Design the roller that a 1,450 kg tracked mower rides on. Sizes count from the middle of the rubber track.

- The axle lies 62 mm from the track's running face, which is flat out to 66 mm on each side.
- Guide horns stand on that face between 16 and 33 mm on each side, 22 mm high. They must pass freely and keep the track from wandering off.
- Two sealed ball bearings, 25 × 62 × 17 mm, sit between 43 and 60 mm on each side. Their outer rings turn with the roller. The fixed axle between them is 33 mm thick.
- Fixed mud shields of 66 mm diameter begin at 63 mm.
- Worst load: 7.1 kN, half the machine on one roller.
- Grit, stones and water all day.

Need: 360 a year.

The axle's height sets the diameter at 124 mm, and the horns set the shape: two treads with a waist between them.

The waist is 72 mm wide, which leaves 3 mm beside the horns, and 72 mm in diameter, which leaves 4 mm over their tips. Its edges guide the track. The treads run from 36 to 62 mm on each side. That puts them almost straight over the bearings, so the waist, with 9 mm of wall round a 54 mm bore, is hardly bent.

I turn the roller from C45 hollow bar, from both ends. Each bearing has a seat 19 mm deep with a 4 mm shoulder behind it, and lies 2 mm below the end face. The seat is 0.02 mm under the bearing's size, because a turning outer ring creeps in a loose one. At 360 a year, turning from bar needs no casting pattern.

The model, in FreeCAD:

```python
"""Track roller."""

import FreeCAD as App
import Part
from FreeCAD import Vector

ROLLER_R, ROLLER_HALF, ROLLER_WAIST, WAIST_HALF, ROLLER_RIM, ROLLER_BORE = 62, 62, 72, 36, 2, 54
BEARING_D = 62
SEAT_DEPTH = 19
SEAT_D = BEARING_D - 0.02


def turned(section):
    """A body of revolution about z from the corners (diameter, z) or (diameter, z, chamfer) of its section."""
    points, cut = [Vector(c[0] / 2, 0, c[1]) for c in section], []
    for k, (p, corner) in enumerate(zip(points, section)):
        ways = points[k - 1] - p, points[(k + 1) % len(points)] - p
        cut += [p + way.normalize() * corner[2] for way in ways] if len(corner) > 2 else [p]
    face = Part.Face(Part.makePolygon(cut + cut[:1]))
    return face.revolve(Vector(0, 0, 0), Vector(0, 0, 1), 360)


def wheel_bore():
    """Corners of the bore for two 6305 bearings, from +z to -z."""
    seat = ROLLER_HALF - SEAT_DEPTH
    return [(SEAT_D, ROLLER_HALF, 1), (SEAT_D, seat), (ROLLER_BORE, seat), (ROLLER_BORE, -seat), (SEAT_D, -seat), (SEAT_D, -ROLLER_HALF, 1)]


def make_track_roller():
    d = 2 * ROLLER_R
    return turned([(d, -ROLLER_HALF, 3), (d, -WAIST_HALF, ROLLER_RIM), (ROLLER_WAIST, -WAIST_HALF), (ROLLER_WAIST, WAIST_HALF), (d, WAIST_HALF, ROLLER_RIM), (d, ROLLER_HALF, 3), *wheel_bore()])


result = make_track_roller()
Part.show(result)
```
